We need 3,000 covers a year to close the top and sides of an indoor rack battery module to IP20; each must come off with hand tools, be earthed to the frame, and carry only an insulating film stuck inside. With x from mid-width, y from the front panel's face and z from the underside, the frame, before painting, ends at x ±215.05, y 544 and z 165, and has M3 threads in its top at x 0 and ±181, y 12, in its rear at the same x, z 155, and in each side at z 10, y 49.75, 198.25, 346.75 and 495.25. Rack ears lie against the sides, their M4 screws passing through at y 26, z 27.35, 82.35 and 137.35; the front panel, 430 × 164.75 mm, stands inside the front edge, and gas slots in the rear wall, up to z 141.5, must stay open.

A cover that carries only a film can be thin, so I use 1 mm DC01, laser-cut, bent and powder-coated. Top and both sides are one U that lifts off upwards and leaves no seam along the top edges.

Inside, it is 0.2 mm a side wider than the frame. Two coats of 0.07 mm fit in that gap. The front edge is flush with the panel's face.

At the rear a lip folds down 22 mm to z 144. It takes the three rear screws and ends 2.5 mm above the gas slots.

Fourteen countersunk M3 screws hold the cover. The countersinks are masked from the paint, so the screws earth it. Their holes are 4.1 mm, which makes the cone 0.7 mm deep and leaves 0.3 mm of straight edge in the sheet. The ears' M4 screws pass through 5.5 mm holes, so they needn't line up exactly with the cover.

The model, in FreeCAD:

```python
"""Cover."""

import FreeCAD as App
import Part
from FreeCAD import Vector

WIDTH, HEIGHT, DEPTH = 432.5, 166, 545
COVER = 1
SKIN = 1.2
FRAME = 1.5
COAT_ROOM = 0.2  # between frame and cover
IN_X = WIDTH / 2 - COVER - COAT_ROOM
IN_Z = HEIGHT - COVER
MID_Z = (SKIN + IN_Z - FRAME) / 2
FLANGE = 22
TOP_SCREWS = [(k * 181, 12) for k in (-1, 0, 1)]
SIDE_SCREWS = [(DEPTH / 2 + k * 148.5, 10) for k in (-1.5, -0.5, 0.5, 1.5)]
REAR_SCREWS = [(x, 155) for x, _ in TOP_SCREWS]
SUNK_HOLE, SUNK_HEAD = 4.1, 5.5
CLEAR = {3: 3.4, 4: 4.5, 5: 5.5, 6: 6.6}
EAR_SCREWS = [(26, MID_Z + k * 55) for k in (-1, 0, 1)]
SIDES = (-1, 1)


def hood_block(x, top, radius):
    """Block from -x to x, rounded along both sides of its top."""
    box = Part.makeBox(2 * x, DEPTH - 2 * COVER, top, Vector(-x, 0, 0))
    edges = [e for e in box.Edges if e.CenterOfMass.z > top - 0.01 and abs(e.CenterOfMass.x) > x - 0.01]
    return box.makeFillet(radius, edges)


def lip_block(rear, top, radius):
    """Block in the top rear corner, rounded along its top rear edge."""
    x, y, z = IN_X - 3 * COVER, DEPTH - FLANGE, HEIGHT - FLANGE
    box = Part.makeBox(2 * x, rear - y, top - z, Vector(-x, y, z))
    edges = [e for e in box.Edges if e.CenterOfMass.y > rear - 0.01 and e.CenterOfMass.z > top - 0.01]
    return box.makeFillet(radius, edges)


def back(x, z, y):
    return App.Placement(Vector(x, y, z), App.Rotation(Vector(1, 0, 0), -90))


def side(s, y, z, x):
    """A place at x on side s, looking outward."""
    return App.Placement(Vector(s * x, y, z), App.Rotation(Vector(0, 1, 0), s * 90))


COVER_SCREWS = [App.Placement(Vector(x, y, HEIGHT), App.Rotation()) for x, y in TOP_SCREWS]
COVER_SCREWS += [back(x, z, DEPTH) for x, z in REAR_SCREWS]
COVER_SCREWS += [side(s, y, z, WIDTH / 2) for s in SIDES for y, z in SIDE_SCREWS]

hood = hood_block(WIDTH / 2, HEIGHT, 2 * COVER).cut(hood_block(WIDTH / 2 - COVER, IN_Z, COVER))
lip = lip_block(DEPTH, HEIGHT, 2 * COVER).cut(lip_block(DEPTH - COVER, IN_Z, COVER))  # rear lip
cover = hood.fuse(lip).removeSplitter()

sink = (SUNK_HEAD - SUNK_HOLE) / 2  # depth of a 90 degree countersink
sunk_hole = Part.makeCylinder(SUNK_HOLE / 2, COVER - sink, Vector(0, 0, -COVER)).fuse(
    Part.makeCone(SUNK_HOLE / 2, SUNK_HEAD / 2, sink, Vector(0, 0, -sink))
)
ear_hole = Part.makeCylinder(CLEAR[5] / 2, COVER, Vector(0, 0, -COVER))

holes = [sunk_hole.transformed(place.toMatrix()) for place in COVER_SCREWS]
holes += [ear_hole.transformed(side(s, y, z, WIDTH / 2).toMatrix()) for s in SIDES for y, z in EAR_SCREWS]

result = cover.cut(holes).removeSplitter()
Part.show(result)
```
